We need a lid over the encoder at the back of a servo motor. It also carries the encoder's connector. Take all lengths rearward from the joint with the motor's rear bracket.

1. The bracket offers a register 90 mm across and 4.2 mm deep, with a 1.5 mm O-ring in its chamfered mouth, and four M4 threads, 8 mm deep, on a 101 mm circle, the first 70° above the horizontal on the right, seen from behind.
2. Inside stand the encoder, 48 mm across, and its wiring, which reaches 31 mm. At the joint two mounting wings reach 33.3 mm from the axis.
3. The connector has a 24 mm square flange, M3 holes 18.3 mm apart, and a 13 mm barrel that reaches 10 mm inward with its solder cups. It faces up, seated 36.5 mm above the axis, 16 mm to the left seen from behind, 24 mm from the joint.
4. The lid may stand 55 mm long.
5. IP67 in coolant. 20,000 a year.

The wiring and the wings set the inside, so the lid is a cup 73 mm across and 36 mm long with 2.5 mm walls. That leaves 2.5 mm above the wires and about 0.7 mm beside the wings. It is die cast in A380, which gives a tight shell with its pad and ears in one shot.

The die parts at the joint face and opens along the axis, so the cup's outside has 1° of draft. The connector's pad runs the full length of the cup for the same reason, and no slide is needed. Its seat is milled flat for a gasket, and the 14 mm barrel hole is drilled from that side. Inside, a channel makes room for the barrel, and a rib gives the inner M3 screws metal to bite in.

The turned spigot has 0.08 mm of play. It centres nothing that turns and only has to guide the lid and back the O-ring. Four ears take the M4 screws.

CAD program (CadQuery, mm):

```python
"""Encoder cover."""

import math
import cadquery as cq

STOCK = 0.5  # on cast faces that are machined
SEAT_STOCK = 0.3  # a side, at the tight end of a cast seat
BLEND = 0.8  # at the roots of ribs, pads and bosses
LEAD_IN = 0.5
COVER_PLAY = 0.08
PITCH = {2: 0.4, 2.5: 0.45, 3: 0.5, 4: 0.7, 5: 0.8, 6: 1}
CLEARANCE = {2: 2.2, 2.5: 2.9, 3: 3.4, 4: 4.5, 6: 6.4}
FLANGE = 130
RING_D = 98
REGISTER_D = 90
COVER_CIRCLE = 101
COVER_ANGLE = 70
COVER_SCREW = 4
COVER_BOSS_D = 9
COVER_L = 36
COVER_D = 73
COVER_WALL = 2.5
COVER_FLANGE_T = 3.5
COVER_SPIGOT_L = 3.5
SIGNAL_X, SIGNAL_AT, SIGNAL_PAD_TOP, SIGNAL_PAD_W = -16, 24, 36.5, 26
SIGNAL_HOLE, SIGNAL_RIB_W, SIGNAL_RIB_FOOT = 14, 6, 26
SIGNAL_FLANGE = 24
SIGNAL_HOLES = 18.3
SIGNAL_CUP_END = 10
SEMS = 3
SEMS_THREAD = 7.2


def lean(depth, angle):
    """What a face gives way over a depth, at that draft."""
    return depth * math.tan(math.radians(angle))


def polar(radius, angle):
    return radius * math.cos(math.radians(angle)), radius * math.sin(math.radians(angle))


def circle_of(diameter, count, first):
    return [polar(diameter / 2, first + 360 * k / count) for k in range(count)]


def square_of(pitch, x=0, y=0):
    return [(x + i * pitch / 2, y + j * pitch / 2) for i, j in ((1, 1), (-1, 1), (-1, -1), (1, -1))]


def outline(corners):
    """A sketch through corners (u, v), or (u, v, radius) where they are rounded."""
    points = [corner[:2] for corner in corners]
    sketch = cq.Sketch().polygon(points + points[:1])
    for u, v, radius in (corner for corner in corners if len(corner) == 3):
        sketch = sketch.reset().vertices(cq.selectors.NearestToPointSelector((u, v, 0))).fillet(radius)
    return sketch.reset()


def turned(corners):
    """A solid with corners (r, z), revolved about z."""
    return cq.Workplane("XZ").placeSketch(outline(corners)).revolve(360, (0, 0, 0), (0, 1, 0))


def rounded_block(width, length, radius, centre, height, taper):
    """A drafted block on a rounded rectangle, which is centred there."""
    sketch = cq.Sketch().rect(width, length).vertices().fillet(radius).reset()
    return cq.Workplane("XY", origin=centre).placeSketch(sketch).extrude(height, taper=taper)


def blended_union(body, feature, radius):
    """Joins a feature to the body and rounds the edges where their faces meet."""
    joined = body.union(feature)
    old = cq.Compound.makeCompound(body.edges().vals() + feature.edges().vals())
    box = cq.Compound.makeCompound(feature.vals()).BoundingBox()
    within = cq.selectors.BoxSelector((box.xmin, box.ymin, box.zmin), (box.xmax, box.ymax, box.zmax))
    roots = [
        edge for edge in joined.edges(within).vals()
        if cq.Vertex.makeVertex(*edge.positionAt(0.5).toTuple()).distance(old) > 1e-3
    ]
    top, volume = joined.val().BoundingBox().zmax, joined.val().Volume()
    # the blend runs on along tangent edges, and may close from one start but not from another
    for k in range(len(roots)):
        try:
            blended = joined.newObject(roots[k:] + roots[:k]).fillet(radius)
            shape = blended.val()
            if shape.isValid() and shape.Volume() > volume and shape.BoundingBox().zmax < top + 0.1:
                return blended
        except Exception:
            continue
    raise ValueError("the roots can't be blended")


def drill_depth(size, thread):
    """A blind hole is drilled this deep for that length of thread."""
    return thread + 2.5 * PITCH[size]


def tapped_hole(size, thread):
    """A blind tapped hole that runs down from z = 0 and ends in the drill's point."""
    core, depth = (size - PITCH[size]) / 2, drill_depth(size, thread)
    return turned([(0, 0), (size / 2, 0), (size / 2, -thread), (core, -thread), (core, -depth), (0, -depth - lean(core, 20))])


def facing_up(x, y, z):
    return cq.Workplane(cq.Plane(origin=(x, y, z), xDir=(1, 0, 0), normal=(0, 1, 0)))


COVER_HOLES = circle_of(COVER_CIRCLE, 4, COVER_ANGLE)


def spigot_cut(diameter, face, length, way):
    """Corners (r, z) of what the lathe takes off a joint face and its spigot, which points that way along z."""
    r, tip, far = diameter / 2, face + way * length, face + way * 2 * length
    inner = r - 5
    return [(FLANGE, face), (r, face), (r, tip - way * LEAD_IN), (r - LEAD_IN, tip), (inner, tip), (inner, far), (FLANGE, far)]


def signal_pad(pad_top, end):
    """The pad for the receptacle, from the flange up to that end."""
    return rounded_block(
        SIGNAL_PAD_W + 0.6, pad_top - 8, 1.2,
        (SIGNAL_X, (pad_top + 8) / 2, COVER_FLANGE_T), end - COVER_FLANGE_T, 1)


def cover_casting():
    """The encoder cover as it leaves the die, which parts at its joint face."""
    ring, cup, spigot = RING_D / 2, COVER_D / 2, REGISTER_D / 2
    nose, ceiling, pad_top = -COVER_SPIGOT_L - STOCK, COVER_L - COVER_WALL, SIGNAL_PAD_TOP + SEAT_STOCK + lean(COVER_L, 1)
    casting = turned([
        (0, nose), (spigot + SEAT_STOCK, nose), (spigot + STOCK, -STOCK, 0.6), (ring, -STOCK), (ring - lean(COVER_FLANGE_T, 3), COVER_FLANGE_T, 0.8),
        (cup, COVER_FLANGE_T, 1.5), (cup - lean(COVER_L, 1), COVER_L, 3.5), (0, COVER_L)])
    ears = (
        cq.Workplane("XY", origin=(0, 0, -STOCK))
        .polarArray(COVER_CIRCLE / 2 - 1, COVER_ANGLE, 360, 4)
        .slot2D(2 + COVER_BOSS_D + 0.2, COVER_BOSS_D + 0.2)
        .extrude(COVER_FLANGE_T + STOCK, taper=3)
    )
    casting = blended_union(casting, ears, BLEND)
    # pad for the receptacle
    try:
        casting = blended_union(casting, signal_pad(pad_top, COVER_L), BLEND)
    except ValueError:
        # a longer pad lets the blend run right round it, and is then cut level with the cup
        above = cq.Workplane("XY", origin=(0, 0, COVER_L)).box(FLANGE, FLANGE, 10, centered=(True, True, False))
        casting = blended_union(casting, signal_pad(pad_top, COVER_L + 3), BLEND).cut(above)
    # the inside
    casting = casting.cut(turned([
        (0, nose), (spigot - 3, nose), (spigot - 3.3, 0, 1), (cup - COVER_WALL, 0, 1.5), (cup - COVER_WALL - lean(ceiling, 1.7), ceiling, 1.5), (0, ceiling)]))
    # rib for the receptacle's inner screws
    rib = rounded_block(
        SIGNAL_RIB_W + 1, 9.5, 2.5,
        (SIGNAL_X + SIGNAL_HOLES / 2, SIGNAL_RIB_FOOT - 0.8 + 9.5 / 2, ceiling),
        SIGNAL_AT - SIGNAL_FLANGE / 2 - 1 - ceiling, 2)
    # channel for its barrel
    channel = rounded_block(
        SIGNAL_HOLE - 1.5, 16, 2.5,
        (SIGNAL_X - 0.5, SIGNAL_PAD_TOP - COVER_WALL - 16 / 2, 0), ceiling, 1.7)
    return casting.union(rib).cut(channel)


cover = cover_casting().cut(turned(spigot_cut(REGISTER_D - COVER_PLAY, 0, COVER_SPIGOT_L, -1)))
cover = cover.cut(
    cq.Workplane("XY")
    .pushPoints(COVER_HOLES)
    .circle(CLEARANCE[COVER_SCREW] / 2)
    .extrude(2 * COVER_FLANGE_T, both=True)
)

seat = facing_up(SIGNAL_X, SIGNAL_PAD_TOP, SIGNAL_AT).box(
    2 * SIGNAL_PAD_W, SIGNAL_FLANGE + 4, 2, centered=(True, True, False))
barrel = facing_up(SIGNAL_X, SIGNAL_PAD_TOP, SIGNAL_AT).circle(SIGNAL_HOLE / 2).extrude(-(SIGNAL_CUP_END + 2))
screw_hole = tapped_hole(SEMS, SEMS_THREAD).val()
screw_holes = (
    facing_up(SIGNAL_X, SIGNAL_PAD_TOP, SIGNAL_AT)
    .pushPoints(square_of(SIGNAL_HOLES))
    .eachpoint(lambda loc: screw_hole.moved(loc), True)
)
cover = cover.cut(seat).cut(barrel).cut(screw_holes)

result = cover
```
